When a robot's base axis runs away, a steel slider drives into this buffer and must stop within 20 mm, giving up 105 J with no more than 15 kN. The buffer lies in an arc-shaped pocket of 92 mm mean radius, 29 mm wide and 17 mm deep, whose round end is centred 59° from the pocket's middle; the slider's square face rests at 18°, and a turning part covers the pocket from above, 2 mm clear of its rim and with an 18 mm wide groove over its middle. Expect 5 to 40 °C and some grease; each robot has one at either side of the slider, so 120 are needed a year.

The buffer should fill the pocket's length but not its section, since urethane keeps its volume and has to bulge. From the slider's face to the pocket's end it is 80 mm long along the arc, so 20 mm of stroke is 25% strain.

I choose TPU of 65 Shore D, with a modulus of 115 to 200 MPa. A section of 21 × 15 mm at the soft end gives 115 × 0.25 × 315 = 9 kN, or about 90 J as a plain spring. At full stroke the section has grown by a third, to about 24 × 17 mm, which is still clear of the side walls if it swells evenly. This thickening, and the outer wall once the curved piece bows against it, must supply the rest, which is to be tested, as is the peak force of a hard batch.

The width leaves 4 mm free on each side and the height 2 mm below the pocket's rim. At full stroke the pocket is about 87% full, so the buffer never locks solid.

One end is round to bear in the pocket's end, the other square to meet the slider. The piece is flat, so it is milled from 15 mm sheet without a mould, and turned over it fits the other side.

The part in build123d (millimetres):

```python
"""J1 buffer."""

import math
from build123d import *

def sin(a):
    return math.sin(math.radians(a))


def cos(a):
    return math.cos(math.radians(a))


def both(size):
    return -size, size


def dial(r, angle):
    """(x, y) at an angle from +y, the pocket's middle, toward +x. The origin lies on the turning axis."""
    return r * sin(angle), r * cos(angle)


J1_STOP_R = 92
J1_POCKET = 29
J1_POCKET_ARC = 59
J1_BUFFER_H = 15
SLIDER_ARC = 18
BULGE = 8  # a buffer is so much narrower than its groove


def along_z(sketch, z0, z1, mode=Mode.ADD):
    extrude(Plane.XY.offset(z0) * sketch, amount=z1 - z0, dir=(0, 0, 1), mode=mode)


def arc_band(r, first, last, width):
    """Like a groove, with square ends."""
    inner, outer = [[dial(r + side * width / 2, a) for a in (first, (first + last) / 2, last)] for side in both(1)]
    with BuildSketch() as s:
        with BuildLine():
            ThreePointArc(*inner)
            Line(inner[-1], outer[-1])
            ThreePointArc(*outer[::-1])
            Line(outer[0], inner[0])
        make_face()
    return s.sketch


def buffer_outline(r, groove, face, end):
    """Square at the angle face, and round where it bears in the end of its groove."""
    tip, width = end + math.degrees(BULGE / 2 / r), groove - BULGE
    with BuildSketch() as s:
        add(arc_band(r, face, tip, width))
        with Locations(dial(r, tip)):
            Circle(width / 2)
    return s.sketch


with BuildPart() as p:
    along_z(buffer_outline(J1_STOP_R, J1_POCKET, SLIDER_ARC, J1_POCKET_ARC), 0, J1_BUFFER_H)

result = p.part
```
